This is the working face of a robot tool that is set on warm parts. A steel block with hot oil inside tempers it from behind.

Datum: the tool's centre line on the block's lower face.
- The block covers X -125 to 50 and Y -222 to 190 mm.
- Four M8 screws come through it and reach 11 mm past the face, at (-100, -200), (34, -200), (-95, 50) and (-22, 50).
- The working face must be at least 200 x 400 mm and flat, with no screw showing through it.
- Contact force up to 1,620 N. Oil up to 70 °C, with oil mist around.
- The whole tool counts against the robot's payload, so weight matters.
- 300 a year; it must be replaceable on its own.

Heat has to cross from the block, so I use one plate that lies flat on it. S235 conducts well enough at this thickness, is cheap to replace and can be blackened against rust.

The plate is 223 x 450 mm, above the 200 x 400 asked, and covers the whole block. At 15 mm thick it gives the M8 screws 11 mm of thread, and they end 4 mm short of the working face. The four threads run right through, so they are drilled and tapped from one side in a jig.

The outline is laser-cut with 3 mm corners, together with a grid of 24 holes of 20 mm. With these the plate weighs 1.39 million mm³ x 7.85 g/cm³ = 10.9 kg. Rolled plate is bowed, and the cutting bows it further, which would leave air between plate and block. So it is cut from 20 mm plate, and both faces are then milled flat, down to 15 mm, before the threads go in.

The model, in CadQuery:

```python
"""Platen. The origin is on the tool's centre line, 304 mm above the block's lower face: the back lies on the block at z = -304, and the working face looks down at z = -319."""

import cadquery as cq

BLOCK_Z = (-304, -250)
PLATEN_Z = -319
PLATEN_SIZE = (-155, 68, -225, 225)
PLATEN_TAPS = ((-100, -200), (34, -200), (-95, 50), (-22, 50))
PLATEN_GRID = tuple((-43 + 45 * i, 50 * j - 175) for i in (-1, 0, 1) for j in range(8))

x0, x1, y0, y1 = PLATEN_SIZE

platen = (
    cq.Workplane("XY", origin=(x0, y0, PLATEN_Z))
    .rect(x1 - x0, y1 - y0, centered=False)
    .extrude(BLOCK_Z[0] - PLATEN_Z)
    .edges("|Z")
    .fillet(3)
    .faces(">Z")
    .workplane(origin=(0, 0, BLOCK_Z[0]))
    .pushPoints(PLATEN_GRID)
    .hole(20)
    .pushPoints(PLATEN_TAPS)
    .hole(8)
)

result = platen
```
